On a cable drum, the inner end of a 60 mm power cable has to pass from the first turn into the hollow core, where a cleat grips it. The part wanted guides it on that way. Take the drum's axis as datum, with angles anticlockwise. The core is a steel ring, 350 mm in outside radius and 12 thick, standing on the lower flange, and it has an opening from 180° to 280°, 66 high from the flange. The cable lies on the flange, runs anticlockwise and leaves the core's surface at 180°. The cleat's mouth is at x 144, y −226, and takes a cable heading 41° up from x. The cable may not be bent below a radius of 300 mm at its middle. Its pull is at most 1.3 kN. Ten a year.

The cable's bend limit sets the radius. With an outside radius of 280 mm, the shoe holds the cable's middle at 280 + 30 = 310 mm, just over the 300 allowed. A larger radius would leave less room between the cable and the core's inner face.

I set its centre 70 mm off the drum's axis, toward the opening. The shoe then touches the core's surface at 180° and runs on from it without a kink. After 130° the cable points into the cleat to within about a degree, with 18 mm of straight run before the mouth.

The pull presses the cable on the shoe with only 1,300 / 310 = 4 N per millimetre, so strength decides nothing. I use a 12 mm S355 strip, like the core, because it welds well to the core and the flange. It is laser-cut and rolled, about 620 mm long. At 66 mm high it supports the whole cable with 6 mm to spare.

The model, in build123d:

```python
"""Entry shoe.

The origin is its own centre of curvature, on the flange's face, and it starts on the x axis.
On the drum it is turned by 180 degrees, with that centre at x = -70, y = 0 from the drum's axis.
"""

from math import asin, atan2, cos, radians, sin
from build123d import *

Z = Vector(0, 0, 1)


def tangents(circles, closed):
    """Lines from each circle to the next; one with a positive radius stays on their left."""
    lines = []
    for (a, ra), (b, rb) in zip(circles, circles[1:] + circles[:1] * closed):
        way = atan2((b - a).Y, (b - a).X) - asin((rb - ra) / (b - a).length)
        right = Vector(sin(way), -cos(way))
        lines.append((a + right * ra, b + right * rb))
    return lines


def straights(points, closed=False):
    """The straight stretches of a line through corners (x, y), rounded corners (x, y, radius) and, anticlockwise, round ends (x, y, radius, "centre")."""
    circles = [(Vector(p[0], p[1]), p[2] if len(p) == 4 else 0) for p in points]
    ways = [(b - a).normalized() for a, b in tangents(circles, closed)]
    for k, p in enumerate(points):
        if len(p) == 3:
            back, on = -ways[k - 1], ways[k]
            centre = circles[k][0] + (back + on).normalized() * (p[2] / sin(radians(back.get_angle(on)) / 2))
            circles[k] = centre, p[2] if on.cross(back).Z > 0 else -p[2]
    return tangents(circles, closed)


def joined(lines, shift=0, closed=False):
    """Edges along these stretches, shifted to their left, with tangent arcs between them."""
    lines = [(a + (left := Z.cross(b - a).normalized() * shift), b + left) for a, b in lines]
    edges = []
    for k, (a, b) in enumerate(lines):
        edges.append(Edge.make_line(a, b))
        onward = lines[(k + 1) % len(lines)][0]
        if (closed or k + 1 < len(lines)) and (onward - b).length > 1e-4:
            edges.append(Edge.make_tangent_arc(b, (b - a).normalized(), onward))
    return edges


def outline(points):
    return Face(Wire(joined(straights(points, closed=True), closed=True)))


REEL_T = 12
ENTRY_H = 66
SHOE_R = 280
SHOE_ANGLE = 130


def sector(outer, inner, height, start, angle, mode=Mode.ADD):
    """A part of a ring that stands on z = 0."""
    section = Plane.XZ * outline([(inner, 0), (outer, 0), (outer, height), (inner, height)])
    revolve(Rot(0, 0, start) * section, Axis.Z, angle, mode=mode)


with BuildPart() as shoe:
    sector(SHOE_R, SHOE_R - REEL_T, ENTRY_H, 0, SHOE_ANGLE)

result = shoe.part
```
